There is unused space in the middle of our underwater vehicle, and I want buoyancy in it. One block goes on each side of the central lifting plate, 24 a year.

The bay is 234 mm long between two walls. Its floor is a deck and its ceiling another float, 246 mm higher. Sideways, keep within 170 mm of the lifting plate's face, because thrusters and their leads begin there.

An M10 stud runs across the vehicle through a 100 mm opening in the lifting plate, midway between the walls and 156 mm above the deck. It holds both blocks against the plate, with a wide washer and a nut on each outer face. The vehicle works at 2,000 m, where the pressure is 20 MPa, and must not lose buoyancy there.

Ordinary foam would crush at 20 MPa, so the block must be of a syntactic grade, at about 450 kg/m³. It is routed from both sides, which suits a plain block at this number.

It measures 232 x 244 x 150 mm. That leaves 1 mm to each wall, to the deck and to the float above, so it drops in without fitting but can't turn on its single stud. The 150 mm thickness leaves 20 mm of the permitted depth for washer, nut and stud end.

The volume is about 8.5 litres, and each litre lifts 1.025 - 0.45 = 0.575 kgf, so a block gives about 4.9 kgf. The four edges along the stud's direction are rounded by 12 mm, since sharp foam edges chip.

The stud's hole is 16 mm for an M10 thread. The block's place comes from the bay, and the hole mustn't fight it.

The part in build123d (millimetres):

```python
"""Bay float. It fills the bay on one side of the lifting plate, from the deck to the float above.

x runs from wall to wall, with 0 midway; y runs up from the vehicle's underside, so that the deck's top is at y = 509; z runs outward from the lifting plate's face.
"""

import math
from build123d import *

Z = Vector(0, 0, 1)
PLATE = 20
FLOOR_Z, SHELF_Z, DECK_Z, BOW_Z = 28, 250, 489, 590  # undersides
FLOOR_TOP, SHELF_TOP, DECK_TOP, BOW_TOP = (z + PLATE for z in (FLOOR_Z, SHELF_Z, DECK_Z, BOW_Z))
BULKHEAD_X = (-174, 75)
BULKHEAD_T = 15
BAY = (BULKHEAD_X[0] + BULKHEAD_T / 2, BULKHEAD_X[1] - BULKHEAD_T / 2)
CAP_Z = 755
BAY_FLOAT_T = 150
BAY_HOLE = 16
LIFT_WINDOW = (665, 100)


def belt(*wheels):
    """The face inside a belt laid anticlockwise round wheels (x, y, r); a negative r is a hollow, 0 a corner."""
    wheels = [a for a, b in zip(wheels, wheels[1:] + wheels[:1]) if math.dist(a, b) > 1e-6]
    runs, edges = [], []
    for (ax, ay, ar), (bx, by, br) in zip(wheels, wheels[1:] + wheels[:1]):
        heading = math.atan2(by - ay, bx - ax) + math.asin(max(-1, min(1, (ar - br) / math.hypot(bx - ax, by - ay))))
        out = Vector(math.sin(heading), -math.cos(heading))
        runs.append((Vector(ax, ay) + out * ar, Vector(bx, by) + out * br, Vector(math.cos(heading), math.sin(heading))))
    for (start, end, heading), (following, _, _) in zip(runs, runs[1:] + runs[:1]):
        if (end - start).length > 1e-4:
            edges.append(Edge.make_line(start, end))
        if (following - end).length > 1e-4:
            edges.append(Edge.make_tangent_arc(end, heading, following))
    return Face(Wire(edges))


def outline(corners):
    """The face inside corners (x, y), or (x, y, r) where they are rounded."""
    if sum(a[0] * b[1] - b[0] * a[1] for a, b in zip(corners, corners[1:] + corners[:1])) < 0:
        corners = corners[::-1]
    wheels = []
    for before, corner, after in zip(corners[-1:] + corners[:-1], corners, corners[1:] + corners[:1]):
        here, r = Vector(*corner[:2]), sum(corner[2:])
        back, on = (Vector(*before[:2]) - here).normalized(), (Vector(*after[:2]) - here).normalized()
        centre = here + (back + on) * (r / abs(on.cross(back).Z)) if r else here
        wheels.append((centre.X, centre.Y, math.copysign(r, on.cross(back).Z)))
    return belt(*wheels)


def oblong(x0, x1, y0, y1, r=0):
    return outline([(x0, y0, r), (x1, y0, r), (x1, y1, r), (x0, y1, r)])


def holes(points, along, *steps):
    """Cuts holes from the points; each step is (diameter, depth)."""
    with Locations(*[Plane(p, z_dir=along) for p in points]):
        for d, depth in steps:
            Cylinder(d / 2, depth, align=(Align.CENTER, Align.CENTER, Align.MIN), mode=Mode.SUBTRACT)


half = (BAY[1] - BAY[0]) / 2 - 1
with BuildPart() as p:
    extrude(oblong(-half, half, DECK_TOP + 1, CAP_Z - 1, 12), BAY_FLOAT_T)
    holes([(0, LIFT_WINDOW[0], 0)], Z, (BAY_HOLE, BAY_FLOAT_T))

result = p.part
```
